- Job: carry the thrust of a ball screw's nut into the carriage plate above it.
- Datum: the screw's axis. The plate's underside lies 90 mm above.
- Nut: body 39 mm, 45 mm long; flange 62 mm across, flattened to 41 mm wide; four M5 screws on 25 mm (across) by 43.3 mm (height).
- Plate: four M6 screws from above, 20 mm apart along the screw and 36 mm across.
- Thrust: 1,077 N at peak, both ways.
- Room: 45 mm to either side of the axis, where a beam and the lifting head's bar stand.
- The nut must sit square to the plate.
- 20 a year.

Squareness between nut and plate decides the process. Milled from 6061-T6, the bore, the flange's seat and the top face come from one solid block, which a folded or bolted bracket couldn't match.

The block is 60 mm wide, so 15 mm stays free on each side, and 10.5 mm of wall is left beside the 39 mm bore. It reaches 32 mm below the axis to back the flange's 31 mm radius.

Thrust acts 90 mm below the plate: 1,077 x 0.09 = 97 N m. A thickness of 40 mm puts the far screw pair 30 mm from the edge on which the block tips, so each of those M6 screws sees about 1.5 kN. The bore has a 0.5 mm lead-in for the nut. Threads are 13 mm deep for M5 and 15 mm for M6, and the block is anodised.

The part in OpenSCAD (millimetres):

```openscad
// Nut bracket. The screw's axis is z, the nut's flange seats on z = 0, and the carriage plate lies towards +y.

$fn = 96;
eps = 0.01;

PITCH = [[3, 0.5], [4, 0.7], [5, 0.8], [6, 1], [8, 1.25], [10, 1.5], [12, 1.75]];
CORE = [[3, 2.5], [4, 3.3], [5, 4.2], [6, 5], [8, 6.8], [12, 10.2]];
TOP = 1650;
RUNNER_H = 30;
SCREW_Z = 1590;
NUT_D = 39;
NUT_GRID = [25, 43.3];
NUT_BRACKET_W = 60;
NUT_BRACKET_T = 40;
NUT_BRACKET_DROP = 32;
NUT_BRACKET_GRID = [36, 20];  // x, z
NUT_BRACKET_R = 3;
DECK_Z0 = TOP + RUNNER_H;
LEAD_IN = 0.5;

// A bore down from z = 0, open at the top.
module bore(d, depth) {
    translate([0, 0, -depth])
        cylinder(d = d, h = depth + eps);
}

module tapped(m, depth) {
    bore(lookup(m, CORE), depth + ceil(3 * lookup(m, PITCH)));
    bore(m, depth);
}

module four(grid) {
    for (a = [-1, 1], b = [-1, 1])
        translate([a * grid[0] / 2, b * grid[1] / 2, 0])
            children();
}

module slab(size, radius) {
    linear_extrude(size[2])
        offset(r = radius)
            translate([radius, radius])
                square([size[0] - 2 * radius, size[1] - 2 * radius]);
}

// A bored seat that opens upward, with its lead-in.
module seat(d, depth) {
    bore(d, depth);
    translate([0, 0, -LEAD_IN - eps])
        cylinder(r1 = d / 2 - eps, r2 = d / 2 + LEAD_IN + eps, h = LEAD_IN + 2 * eps);
}

difference() {
    translate([-NUT_BRACKET_W / 2, -NUT_BRACKET_DROP, -NUT_BRACKET_T])
        slab([NUT_BRACKET_W, DECK_Z0 - SCREW_Z + NUT_BRACKET_DROP, NUT_BRACKET_T], NUT_BRACKET_R);

    seat(NUT_D, NUT_BRACKET_T + eps);

    // the nut's screws
    four(NUT_GRID)
        tapped(5, 13);

    // the carriage plate's screws
    translate([0, DECK_Z0 - SCREW_Z, -NUT_BRACKET_T / 2])
        rotate([-90, 0, 0])
            four(NUT_BRACKET_GRID)
                tapped(6, 15);
}
```
